This piece keeps a ball bearing from leaving its seat in a servo motor's front flange. Heights are measured from the face of the flange's boss.

- The bearing's outer ring is 80 mm across and stands 0.15 above the face. Inside a diameter of 72 are its seal and turning ring, which must stay free.
- The boss is 102 across and has six M3 threads, 8 deep, evenly spaced on a circle of 94.
- A plate 116 across turns with the rotor, 5.15 above the face, at up to 3,000 rpm.
- The potted winding surrounds the space at a diameter of 125.
- The rotor can push the bearing out of its seat with 360 N if its preload is lost.
- The flange reaches about 100 °C.
- Yearly need: 3,000.

The rotor's plate decides the fastening. A 3 mm ring resting on the bearing ends 3.15 above the boss, which leaves 2 mm to the turning plate. A pan head 2.4 high would strike it, so the six holes are countersunk and the heads lie flush.

The bore of 72 lets the ring press on the outer ring only. Because the bearing stands 0.15 proud, the retainer lands on it before it can reach the boss, and the screws clamp it. At 360 N each screw takes 60 N.

The outside of 106 leaves 2.6 of metal beyond each countersink and stays well inside the winding. The countersink is about 1.7 deep, so 1.3 of straight hole remains under the head.

The part is flat, so it is laser-cut from S235 sheet, then drilled and countersunk in a jig and zinc-plated.

The part in build123d (millimetres):

```python
"""Bearing retainer. z = 0 is the underside, which rests on the bearing 0.15 above the boss's face; the countersinks are on top."""

from math import cos, radians, sin
from build123d import *

RETAINER_D = 106
RETAINER_BORE = 72
RETAINER_T = 3
RETAINER_PCD = 94
CLEARANCE = {3: 3.4, 4: 4.5, 5: 5.5, 6: 6.6, 8: 9}


def polar(r, angle):
    return r * cos(radians(angle)), r * sin(radians(angle))


def circle_of(pcd, count, first):
    return [polar(pcd / 2, first + 360 * k / count) for k in range(count)]


def facing(points, z, way=1):
    """Places on a face at z that looks toward +z (1) or -z (-1)."""
    return [Location((x, y, z), (0 if way > 0 else 180, 0, 0)) for x, y in points]


def ring(outer, bore, height):
    with BuildPart(mode=Mode.PRIVATE) as part:
        with BuildSketch():
            Circle(outer / 2)
            Circle(bore / 2, mode=Mode.SUBTRACT)
        extrude(amount=height)
    return part.part


RETAINER_SCREWS = circle_of(RETAINER_PCD, 6, 0)

with BuildPart() as retainer:
    add(ring(RETAINER_D, RETAINER_BORE, RETAINER_T))
    with Locations(*facing(RETAINER_SCREWS, RETAINER_T)):
        CounterSinkHole(CLEARANCE[3] / 2, 2.24 * 3 / 2, counter_sink_angle=90)

result = retainer.part
```
